The left wall of a positioner's body is a 15 mm plate with a long free front edge, and that edge needs stiffening. Zero is the tilt axis; x forward, y left, h up. The plate lies from y = 585 to 600. Its edge rises from h = −1015 at x = −500, turns forward through 39 degrees with a 30 mm radius near h = −820, and climbs at 51 degrees to (10, −188). A bearing above puts about 40 kN on the plate's top corner. A front sheet ends alongside at y = 575, with its outer face at x = −490, and must join up flush. Nothing may stand out past y = 660. Spatter falls on it. One per machine, 25 a year.

A plate edge about a metre long, under load from the bearing, can buckle sideways long before it yields. A strip set square across the edge stops that and turns the plate into a T-section.

I make it 10 mm thick, which brings its outer face from the plate's edge at x = −500 to the front sheet's face at −490. It is 70 mm wide, from y = 575 to 645: it meets the sheet on one side, covers the plate, and leaves 45 mm standing outside within the limit.

One strip bent at the knee avoids a butt weld at the very corner where the edge changes direction. The bend is 39 degrees with a 20 mm inside radius, twice the thickness. That gives 30 mm on the back, to match the plate. The straights are about 187 and 800 mm. S355, laser-cut, bent once on the brake, then welded and painted.

The part in OpenSCAD (millimetres):

```openscad
/*
Knee flange.

The origin is the middle of the strip's foot, on the face that meets the plate's edge: x = -500, y = 610, h = -1015 from the tilt axis.
Here x runs up the machine, y to its right and z forward.
*/

$fn = 96;

SHIM = 1;  // between the bearing's pedestal and its pad on the plate's top corner; chosen at assembly

function polar(r, angle, about = [0, 0]) = about + r * [cos(angle), sin(angle)];

// Where the line through p at the angle a crosses the line through q at the angle b.
function meet(p, a, q, b) =
    let (run = ((q[0] - p[0]) * sin(b) - (q[1] - p[1]) * cos(b)) / sin(b - a))
    polar(run, a, p);

FLANGE_W = 70;
FLANGE_T = 10;
RAIL_TOP = -1015;
PAD = [300, 85, 20];
PAD_SLOPE = 45;
PEDESTAL_H = 104;
PAD_MID = polar(PEDESTAL_H + SHIM + PAD[2], 180 + PAD_SLOPE);
CHIN = polar(PAD[0] / 2, PAD_SLOPE - 90, PAD_MID);
NOSE_SLOPE = 51;
FRONT_X = -490;
KNEE_R = 20;
KNEE = meet(CHIN, NOSE_SLOPE, [FRONT_X, 0], 90);
NOSE_RUN = norm(CHIN - KNEE);

// The section of a strip that runs along x and folds up: a straight, a bend (angle, inside radius) and a straight.
module bent(first, angle, inside, last, thickness) {
    centre = [first, inside + thickness];
    steps = ceil($fn * angle / 360);
    outer_arc = [for (k = [0:steps]) polar(inside + thickness, -90 + angle * k / steps, centre)];
    inner_arc = [for (k = [steps:-1:0]) polar(inside, -90 + angle * k / steps, centre)];
    polygon(concat(
        [[0, 0]],
        outer_arc,
        [polar(last, angle, outer_arc[steps]), polar(last, angle, inner_arc[0])],
        inner_arc,
        [[0, thickness]]
    ));
}

// From a bend's start to the corner where the faces with that bend radius would meet; here they are the inside ones.
function setback(angle, outside) = outside * tan(angle / 2);

KNEE_BEND = 90 - NOSE_SLOPE;

rotate([90, 0, 0])
    linear_extrude(height = FLANGE_W, center = true)
        bent(
            KNEE[1] - RAIL_TOP - setback(KNEE_BEND, KNEE_R),
            KNEE_BEND, KNEE_R,
            NOSE_RUN - setback(KNEE_BEND, KNEE_R),
            FLANGE_T
        );
```
